Small shaft inside a gas valve: it takes torque from a cross pin and passes it to the rotor. 0.7 N·m, reversed at every stroke, dry; 2,000 a year.

Positions from the port plane, +z to the drive:
- Bush, bore 5.02, z = 4 to 11. Beyond it the valve's bore is 6.5 mm.
- Rotor's tab, at the front: 1.55 mm thick, 4.4 mm wide, reaching z = 6.8; its shoulders are at z = 3.4. Its middle plane lies 0.3 mm off the axis, so that the rotor fits one way only.
- Cross pin, Ø2.02 × 12, at z = 13.3, parallel to the tab. It must stay put without glue. Our finest reamer is 2 mm.
- The coupling's floor is at z = 16.55.

The shaft mustn't slide forward on to the rotor.

Torque that reverses at every stroke, through a slot in a 5 mm shaft, means fatigue at the slot's root. I turn the driver from stainless 420, harden the slot end and grind the journal to Ø4.95, which runs with 0.07 mm of play in the bush.

The slot is 1.6 mm wide and lies 0.3 mm off the axis to match the tab. It ends in a drilled Ø1.7 hole, so neither prong starts from a sharp corner. Its end at z = 7.6 clears the tab by 0.8 mm.

At the rear the shaft grows to a Ø6 head. The pin presses into a reamed 2 mm hole, 3 mm from the end, and takes only a third of the head's diameter. The head starts at z = 11.3, so it meets the bush after 0.3 mm and keeps the driver off the rotor's shoulders. It ends at z = 16.3, 0.25 mm before the coupling's floor.

The part in CadQuery (millimetres):

```python
"""Valve driver."""

import cadquery as cq
from math import dist

LEAD, BREAK = 0.3, 0.2  # lead-in chamfer, edge break
RUN = 0.05
EDGE = 1.5  # from a pressed pin's centre to the nearest edge, in its diameters
SLEEVE_L = 7
SLEEVE_Z = 4
SLEEVE_END = SLEEVE_Z + SLEEVE_L
DRIVER_D, DRIVER_FRONT, DRIVER_SLOT, DRIVER_SLOT_END = 5, 4.2, 1.6, 7.6
SLOT_HOLE_D = DRIVER_SLOT + 0.1  # the slot ends in a drilled hole, which rounds the prongs' roots
SLOT_HOLE_Z = DRIVER_SLOT_END - SLOT_HOLE_D / 2
TAB_OFFSET = 0.3  # tab and slot lie off the axis, so the rotor goes in one way only
CROSS_HOLE_D = 2
CROSS_PIN_Z = 13.3
DRIVER_HEAD_D, DRIVER_HEAD_Z, DRIVER_END = 2 * EDGE * CROSS_HOLE_D, SLEEVE_END + LEAD, CROSS_PIN_Z + EDGE * CROSS_HOLE_D  # the pin takes a third of the head


def profile(*corners):
    """The half section of a round piece as (radius, z), from its corners (diameter, z) or (diameter, z, chamfer)."""
    spots, points = [(c[0] / 2, c[1]) for c in corners], []
    for k, (corner, here) in enumerate(zip(corners, spots)):
        if len(corner) == 2:
            points.append(here)
        else:
            for there in (spots[k - 1], spots[(k + 1) % len(spots)]):
                points.append(tuple(a + (b - a) * corner[2] / dist(here, there) for a, b in zip(here, there)))
    return points


DRIVER_SECTION = profile(
    (DRIVER_D - RUN, DRIVER_FRONT, LEAD), (DRIVER_D - RUN, DRIVER_HEAD_Z), (DRIVER_HEAD_D, DRIVER_HEAD_Z, BREAK), (DRIVER_HEAD_D, DRIVER_END, LEAD),
    (0, DRIVER_END), (0, DRIVER_FRONT))


def cross_hole(diameter, y, z):
    """A drill along x, through the whole driver."""
    return cq.Workplane("YZ").center(y, z).circle(diameter / 2).extrude(DRIVER_D, both=True)


slot = (
    cq.Workplane("XY")
    .box(2 * DRIVER_D, DRIVER_SLOT, SLOT_HOLE_Z, centered=(True, True, False))
    .translate((0, TAB_OFFSET, 0))
)

driver = (
    cq.Workplane("XZ")
    .polyline(DRIVER_SECTION)
    .close()
    .revolve(360, (0, 0, 0), (0, 1, 0))
    .cut(slot)
    .cut(cross_hole(SLOT_HOLE_D, TAB_OFFSET, SLOT_HOLE_Z))
    .cut(cross_hole(CROSS_HOLE_D, 0, CROSS_PIN_Z))
)

result = driver
```
